This link carries a steering servo's motion out through the transom of a model sailboat. Its outer end works in a rudder lever 2 mm thick with a 2.3 mm hole, whose middle lies 4 mm above the link's line. Its inner end screws into a plastic clevis with an M2 thread, 9 mm long. The clevis pin is 86.5 mm from the lever's hole, and the barrel's open end is 22 mm from that pin. On its way the link passes a slot 2.4 mm high and the foam gland in a pocket behind it. It pushes and pulls with up to 27 N, and its length must be adjustable to centre the rudder. Half of it stays wet. Sixty are needed a year.

Pushing is the harder case for a thin link. Wire of 1.8 mm over the 86.5 mm between lever and clevis pin buckles at π² × 190,000 × 0.515 / 86.5² ≈ 130 N, more than four times the 27 N. Bending leaves less in hand: the lever's middle is 4 mm off the wire's line, so 27 N bends the wire at the foot of its outer end with 27 × 4 / 0.573 ≈ 190 MPa, or 200 MPa with the thrust. Soft 304 yields at about 210 MPa, so the wire must be cold-drawn, with a yield point of at least 400 MPa. Stainless steel 304 suits the wet end and slides cleanly in the foam.

The outer end is a Z-bend: the wire turns up, passes through the lever, and turns away again 7 mm above its line. It can't fall out and needs no separate keeper. Both bends have a 3 mm radius, which the wire takes without cracking and which still threads through the 2.3 mm hole.

The inner end has 12 mm of rolled M2 thread. Rolling raises the crest above the 1.8 mm wire, where a cut M2 thread would need wire of 2 mm. About 7 mm sits in the clevis, and turning the clevis centres the rudder.

CAD program (FreeCAD, mm):

```python
"""Push rod. Origin where the Z-bend's leg meets the rod's line."""

import math

import FreeCAD as App
import Part
from FreeCAD import Vector

RUDDER_SERVO = (81, 3)
HINGE_X = -5.5
ROD_D, ROD_BEND_R, ROD_STEP, ROD_TAIL, ROD_THREAD, THREAD_D = 1.8, 3, 7, 4, 12, 2
CLEVIS_FORK = 13
ROD_L = RUDDER_SERVO[0] - CLEVIS_FORK - 2 - HINGE_X

# distance of each bend's midpoint from the lines it joins
m = ROD_BEND_R * (1 - math.cos(math.radians(45)))

p1 = Vector(ROD_L, 0, 0)
p2 = Vector(ROD_BEND_R, 0, 0)
p3 = Vector(0, 0, ROD_BEND_R)
p4 = Vector(0, 0, ROD_STEP - ROD_BEND_R)
p5 = Vector(-ROD_BEND_R, 0, ROD_STEP)
p6 = Vector(-ROD_BEND_R - ROD_TAIL, 0, ROD_STEP)
path = Part.Wire([
    Part.LineSegment(p1, p2).toShape(),
    Part.Arc(p2, Vector(m, 0, m), p3).toShape(),
    Part.LineSegment(p3, p4).toShape(),
    Part.Arc(p4, Vector(-m, 0, ROD_STEP - m), p5).toShape(),
    Part.LineSegment(p5, p6).toShape(),
])
profile = Part.Wire([Part.Circle(p1, Vector(1, 0, 0), ROD_D / 2).toShape()])
rod = path.makePipeShell([profile], True, False)

# M2 thread for the clevis
thread = Part.makeCylinder(THREAD_D / 2, ROD_THREAD, Vector(ROD_L - ROD_THREAD, 0, 0), Vector(1, 0, 0))
rod = rod.fuse(thread)

result = rod
Part.show(result)
```
